A pocket knife has two flat springs, one in each side of its handle, and both rock on this pin. It takes their thrust when the user leans on the open blades: up to 690 N from each spring, square to the pin.

Distances are from the middle of the handle, the same on both sides. A core reaches 10.9 mm, hole 2.6 mm. An inner plate lies from 11.0 to 12.2 mm. The spring is 2.2 mm thick, centred at 13.3 mm. An outer plate lies from 14.4 to 15.6 mm. Plates and springs have 2.5 mm holes.

The pin must also hold the outer plates on. Covers are glued over its ends afterwards, with a pocket 3.6 mm across and 0.5 mm deep, then a 118° cone. Damp and sap can creep in, and nobody can reach the pin again. Quantity: 2,000 yearly.

Strength comes first, since the 2.5 mm holes leave no room for a thicker pin. Each spring loads it between two plates whose mid planes are 3.4 mm apart. With the load spread over 2.2 mm, bending is 690 × 0.575 / 1.46 = 272 MPa. Annealed wire would be close to yielding or past it. Bright-drawn 304 stainless yields near 400 MPa, can still be peened and will not rust out of sight.

The shank is one plain diameter, 2.46 mm, for a slip fit through springs and plates. A step would only weaken it. It is cut from wire, ground centreless and tumbled.

The ends are peened on the outer plates, 31.2 mm apart under the heads. Each head is a dome 3.3 mm across and 1 mm high. It has 0.15 mm of room all round in its pocket, and its crown sits under the cone, so the cover lies flat on the plate.

The part in FreeCAD (millimetres):

```python
"""Centre pin."""

import math

import FreeCAD as App
import Part
from FreeCAD import Vector

BLOCK_W, LINER_T, SLOT_W = 21.8, 1.2, 2.2
GLUE = 0.1  # between block and inner liners; it takes up the error of planing
HEAD_H = 1
PIN_D = 2.46
CENTRE_HEAD = 3.3
INNER_Y = BLOCK_W / 2 + GLUE + LINER_T / 2
BLADE_Y = INNER_Y + LINER_T / 2 + SLOT_W / 2
OUTER_Y = 2 * BLADE_Y - INNER_Y
SCALE_Y = OUTER_Y + LINER_T / 2
head_d = CENTRE_HEAD

dome_r = ((head_d / 2) ** 2 + HEAD_H**2) / (2 * HEAD_H)
half_angle = math.atan2(HEAD_H, head_d / 2)  # half the angle from crown to rim

shank = Part.makeCylinder(PIN_D / 2, SCALE_Y)
head = Part.makeSphere(
    dome_r,
    Vector(0, 0, SCALE_Y + HEAD_H - dome_r),
    Vector(0, 0, 1),
    90 - math.degrees(2 * half_angle),
    90,
    360,
)
half = shank.fuse(head)
pin = half.fuse(half.mirror(Vector(0, 0, 0), Vector(0, 0, 1)))

result = pin
Part.show(result)
```
